On the upright axis of our robot a lock nut clamps two bearings against a shoulder of the ball screw. The nut cannot reach them directly, so a part is needed between.

Measure from the outer face of the second bearing, along the shaft.

- The shaft is 8 mm. Its M8 × 1 thread runs from 1.5 to 12.
- The bearing's inner ring is 12.5 outside; the seal around it must not be touched.
- A fixed retainer with a 17 mm bore surrounds the shaft and ends at 4.5. The heads of its four M3 screws stand out to 7.5.
- The lock nut is 16 mm in diameter and 6 long. A spanner must reach its flats outside the retainer, and the whole nut must sit on thread.

The joint turns at up to 3,000 rpm and passes 1,100 N of thrust. One per robot, 500 a year.

Length is the size that matters. The nut has to start beyond the retainer's face at 4.5 mm and end before the thread does at 12 mm, so the collar may be 4.5 to 6 mm long. I take 5 mm: the nut starts 0.5 mm outside the retainer and ends at 11 mm. A spanner that lies over the screw heads, at 7.5 mm, still holds 3.5 mm of the flats.

The outside is 12 mm, just under the inner ring's 12.5 mm. The collar presses on the ring alone and clears the retainer by 2.5 mm all round. The bore is 8.1 mm and slides over the thread.

With 0.3 mm chamfers the faces bear from 8.7 to 11.4 mm in diameter, or 43 mm². They carry the nut's clamping force, which must exceed the thrust so that the joint stays shut. Tightened to 5 N m, the M8 nut clamps with about 5 / (0.2 × 0.008) = 3,100 N. With all the thrust on top, that gives 4,200 / 43 = 98 MPa, under a third of what C45 yields at.

It is turned from bar, so bore and faces come out square, and then blackened.

CAD program (build123d, mm):

```python
"""Z collar."""

import math
from collections import namedtuple
from types import SimpleNamespace as Sizes
from build123d import *

Bearing = namedtuple("Bearing", "bore outside width ring")  # ring: outside of the inner ring
Circlip = namedtuple("Circlip", "groove thick lug back hole wide gap")  # DIN 471
Bumper = namedtuple("Bumper", "d length x")
SMALL = Sizes(
    d=12, lead=10, nut=24, nut_length=30, flange=40, flats=30, flange_t=8, nut_circle=32,
    fixed=Bearing(8, 22, 7, 12.5), tail=Bearing(8, 22, 7, 12.5), clip=Circlip(7.6, 0.8, 3.2, 1.5, 1.2, 2.4, 1.8),
    journal=26, thread=9, end=6, end_length=11, lip=4, lip_bore=18, spigot=1.5,
    retainer=38, retainer_t=3, retainer_bore=17, retainer_circle=29, collar=12, collar_length=5,
    lock=16, lock_flats=13, lock_length=6, coupling_at=26.5, coupling_length=32, motor_at=68,
    bracket_half=19, bracket_top=16, bracket_bottom=15, bracket_screws=15, bumper=Bumper(10, 6, 11),
)


def corners(points):
    """Each corner of an outline as one point, or as the start, middle and end of its rounding."""
    for before, point, after in zip([points[-1], *points], points, [*points[1:], points[0]]):
        at, radius = Vector(*point[:2]), point[2] if len(point) > 2 else 0
        if not radius:
            yield [at]
            continue
        come, go = ((Vector(*p[:2]) - at).normalized() for p in (before, after))
        half = math.acos(come.dot(go)) / 2
        back = radius / math.tan(half)
        yield [at + come * back, at + (come + go).normalized() * (radius / math.sin(half) - radius), at + go * back]


def outline(points):
    bends = list(corners(points))
    with BuildSketch() as shape:
        with BuildLine():
            for this, following in zip(bends, [*bends[1:], bends[0]]):
                if len(this) == 3:
                    ThreePointArc(*this)
                if (following[0] - this[-1]).length > 1e-6:
                    Line(this[-1], following[0])
        make_face()
    return shape.sketch


def turned(points, axis=Axis.Z):
    """A body of revolution from (radius, height) corners."""
    with BuildPart() as body:
        with BuildSketch(Plane.XZ if axis == Axis.Z else Plane.XY):
            add(outline(points))
        revolve(axis=axis)
    return body.part


def ring(bore_d, outside, start, end, edge=0.3):
    """The (radius, y) corners of a ring with broken edges."""
    a, b = bore_d / 2, outside / 2
    return [(a + edge, start), (b - edge, start), (b, start + edge), (b, end - edge), (b - edge, end), (a + edge, end), (a, end - edge), (a, start + edge)]


def collar_bore(drive):
    return drive.fixed.bore + 0.1


drive = SMALL

result = turned(ring(collar_bore(drive), drive.collar, 0, drive.collar_length), Axis.Y)
```
